Paper chips from a desk punch fall through its steel base and need catching until the user empties them by hand.

Datum: lower edge of the base's skirt, at its square front.
- Skirt outline: 106 mm wide, straight for 68 mm, then curving in (R260) to a round-cornered end at 143 mm (R23).
- Deck underside 12 mm up; from 60 mm back a trough and a sliding strip hang below it.
- Chips drop 49 mm back, 34.9 mm either side of centre. The punches come down to 9.2 mm above the datum.
- Four slots in the skirt's sides, 9.5 mm long and 3 mm high, start 2 mm up, centred 20 and 56 mm back.
- The skirt stands on this part, which passes about 240 N of palm force to the desk.
- No tools to remove it, no chips escaping, no scratched desks.
- Yearly need: 200,000.

It must flex to come off, yet carry the skirt, so I mould it in polypropylene with a 1.5 mm floor. The skirt stands directly on that floor, and the palm's force goes straight through to the desk.

A 1.6 mm rim surrounds the skirt with 0.3 mm of play. Four lugs reach 0.6 mm into the skirt's slots. Their undersides slope at 45°, so a pull on the thumb tab cams them out. A 32 mm slit in the floor beside each lug lets the rim spring outward, and the mould forms the lug's underside through it.

The chips stay in a closed well, 94.8 x 52.5 mm inside, under both holes. Its 1.2 mm wall ends 0.1 mm below the deck and stops short of the trough. Low 1 mm ribs stiffen the floor. Rim, well and ribs have draft, so the tray leaves the mould cleanly.

The model, in FreeCAD:

```python
"""Chip tray. It stands on z = 0, with the grip end toward +y; the brief's datum, the skirt's lower front edge, lies at y = 2, z = 1.5."""

import FreeCAD as App
import Part
from FreeCAD import Vector
from math import asin, cos, degrees, radians, tan

BASE_T = 2
FOOT_Z, DECK_Z = 1.5, 15.5
UNDER_Z = DECK_Z - BASE_T
SHOULDER_Y = 70  # the sides curve in from here
DECK = dict(half=52.5, front=2.5, end=137.5, side_r=220, corner_r=18)
FOOT = dict(half=53, front=2, end=145, side_r=260, corner_r=23)
LUG_YS = (22, 58)
LUG_L = 8
LUG_SLOT_Z = 3.5
TRAY_H, TRAY_WALL, TRAY_PLAY, TRAY_DRAFT, TRAY_R = 7.2, 1.6, 0.3, 1, 0.4
LUG_Z, BARB, RELIEF_L = 3.1, 0.6, 32  # a slit in the floor lets the rim spring out at each lug
RIB_T, RIB_H, RIB_YS, RIB_L = 1, 3, (28, 92, 118), 84  # floor ribs
WELL_W, WELL_FRONT, WELL_BACK, WELL_R = 96, 6.3, 60, 4  # a wall all round the chips
WELL_T, WELL_GAP, WELL_DRAFT = 1.2, 0.1, 0.6  # it ends just under the deck
PULL_W, PULL_L, PULL_R, PULL_DRAFT = 24, 6, 4, 3  # a thumb tab at the grip end peels the tray off
RIM_Y = FOOT["end"] + TRAY_PLAY + TRAY_WALL


def outline(arcs, z):
    """A closed wire at height z through arcs (x, y, radius, start angle, end angle), with straight lines between them."""
    curves = [Part.makeCircle(r, Vector(x, y, z), Vector(0, 0, 1), a, b) for x, y, r, a, b in arcs]
    edges = []
    for curve, following in zip(curves, curves[1:] + curves[:1]):
        edges.append(curve)
        start = curve.valueAt(curve.LastParameter)
        end = following.valueAt(following.FirstParameter)
        if start.distanceToPoint(end) > 1e-5:
            edges.append(Part.LineSegment(start, end).toShape())
    return Part.Wire(edges)


def shield(half, front, end, side_r, corner_r, front_r, z, shoulder=SHOULDER_Y, inset=0):
    """The plan of the skirt, which the rim follows: square in front, with sides that curve in to two round corners."""
    half, front, end, side_r = half - inset, front + inset, end - inset, side_r - inset
    corner_r = corner_r - inset
    side_x = half - side_r
    sweep = asin((end - corner_r - shoulder) / (side_r - corner_r))
    corner_x = side_x + (side_r - corner_r) * cos(sweep)
    turn = degrees(sweep)
    return outline(
        [
            (half - front_r, front + front_r, front_r, 270, 360),
            (side_x, shoulder, side_r, 0, turn),
            (corner_x, end - corner_r, corner_r, turn, 90),
            (-corner_x, end - corner_r, corner_r, 90, 180 - turn),
            (-side_x, shoulder, side_r, 180 - turn, 180),
            (-half + front_r, front + front_r, front_r, 180, 270),
        ],
        z,
    )


def skirt_x(z):
    """Half the base's width at height z."""
    return FOOT["half"] + (DECK["half"] - FOOT["half"]) * (z - FOOT_Z) / (DECK_Z - FOOT_Z)


LUG_ROOT, LUG_TIP = FOOT["half"] + TRAY_PLAY + 0.1, skirt_x(LUG_SLOT_Z) - BARB
LUG = [(LUG_ROOT, LUG_Z), (LUG_TIP, LUG_Z + LUG_ROOT - LUG_TIP), (LUG_TIP, LUG_Z + LUG_ROOT - LUG_TIP + 0.3), (LUG_ROOT, TRAY_H - 0.2)]


def tray_form(z, out):
    """A drafted block from height z to the tray's rim, which stands out from the base's foot."""
    plans = []
    for level in (z, TRAY_H):
        inset = -out - (level - FOOT_Z) * tan(radians(TRAY_DRAFT))
        plans.append(shield(**FOOT, front_r=TRAY_R + out / 2, z=level, inset=inset))
    block = Part.makeLoft(plans, True, True)
    bottom = min(block.Faces, key=lambda face: face.CenterOfMass.z)
    return block.makeFillet(TRAY_R, bottom.Edges)


def rounded_block(origin, width, length, radius, height, taper):
    """A drafted block on a rounded rectangle."""
    x, y, z = origin
    dx, dy = width / 2 - radius, length / 2 - radius
    plans = []
    for level in (0, height):
        r = radius - level * tan(radians(taper))
        corners = [
            (x + dx, y - dy, r, 270, 360),
            (x + dx, y + dy, r, 0, 90),
            (x - dx, y + dy, r, 90, 180),
            (x - dx, y - dy, r, 180, 270),
        ]
        plans.append(outline(corners, z + level))
    return Part.makeLoft(plans, True, True)


def rib(y):
    """A drafted floor rib, centred on y."""
    plans = []
    for level in (0, RIB_H):
        inset = level * tan(radians(TRAY_DRAFT))
        dx, dy, z = RIB_L / 2 - inset, RIB_T / 2 - inset, FOOT_Z + level
        corners = [Vector(-dx, y - dy, z), Vector(dx, y - dy, z), Vector(dx, y + dy, z), Vector(-dx, y + dy, z)]
        plans.append(Part.makePolygon(corners + corners[:1]))
    return Part.makeLoft(plans, True, True)


def lug_pair(y, points, length):
    """A profile extruded about y, on both sides of the tray."""
    corners = [Vector(x, y - length / 2, z) for x, z in points]
    lug = Part.Face(Part.makePolygon(corners + corners[:1])).extrude(Vector(0, length, 0))
    return [lug, lug.mirror(Vector(0, 0, 0), Vector(1, 0, 0))]


def lug_windows(y):
    """The slits in the tray's floor, through which the mould also forms the lugs' undersides."""
    return lug_pair(y, [(LUG_TIP - 0.3, 0), (LUG_ROOT + 0.1, 0), *LUG[:2]], RELIEF_L)


def pull_form():
    """A drafted post on the thumb tab's outline, round which the mould parts."""
    return rounded_block((0, RIM_Y, 0), PULL_W, 2 * PULL_L, PULL_R, TRAY_H, -PULL_DRAFT)


# over the thumb tab the rim's draft is reversed
corners = [
    Vector(-PULL_W, RIM_Y + 0.3, FOOT_Z),
    Vector(-PULL_W, RIM_Y + 2 * PULL_L, FOOT_Z),
    Vector(-PULL_W, RIM_Y + 2 * PULL_L, TRAY_H),
    Vector(-PULL_W, RIM_Y + 0.2, TRAY_H),
]
above_pull = Part.Face(Part.makePolygon(corners + corners[:1])).extrude(Vector(2 * PULL_W, 0, 0))
root = [
    edge
    for edge in above_pull.Edges
    if all(abs(v.Y - RIM_Y - 0.3) < 1e-5 and abs(v.Z - FOOT_Z) < 1e-5 for v in edge.Vertexes)
]
above_pull = above_pull.makeFillet(0.8, root)

tray = pull_form().cut(above_pull)
tray = tray.fuse(tray_form(0, TRAY_PLAY + TRAY_WALL)).removeSplitter()
tray = tray.cut(tray_form(FOOT_Z, TRAY_PLAY)).removeSplitter()

ribs = [rib(y) for y in RIB_YS]

well_outside, well_inside = [
    rounded_block(
        (0, (WELL_FRONT + WELL_BACK) / 2, FOOT_Z),
        WELL_W + grow,
        WELL_BACK - WELL_FRONT + grow,
        WELL_R + grow / 2,
        UNDER_Z - FOOT_Z - WELL_GAP,
        taper,
    )
    for grow, taper in ((WELL_T, WELL_DRAFT), (-WELL_T, -WELL_DRAFT))
]
tray = tray.fuse(ribs + [well_outside.cut(well_inside)]).removeSplitter()

# the feet of the ribs and of the well's wall
feet = App.BoundBox(
    -WELL_W / 2 - 1, WELL_FRONT - 1, FOOT_Z - 0.1,
    WELL_W / 2 + 1, RIB_YS[-1] + 1, FOOT_Z + 0.1,
)
tray = tray.makeFillet(TRAY_R, [edge for edge in tray.Edges if feet.isInside(edge.BoundBox)])

for y in LUG_YS:
    tray = tray.fuse(lug_pair(y, LUG, LUG_L)).cut(lug_windows(y))

result = tray.removeSplitter()
Part.show(result)
```
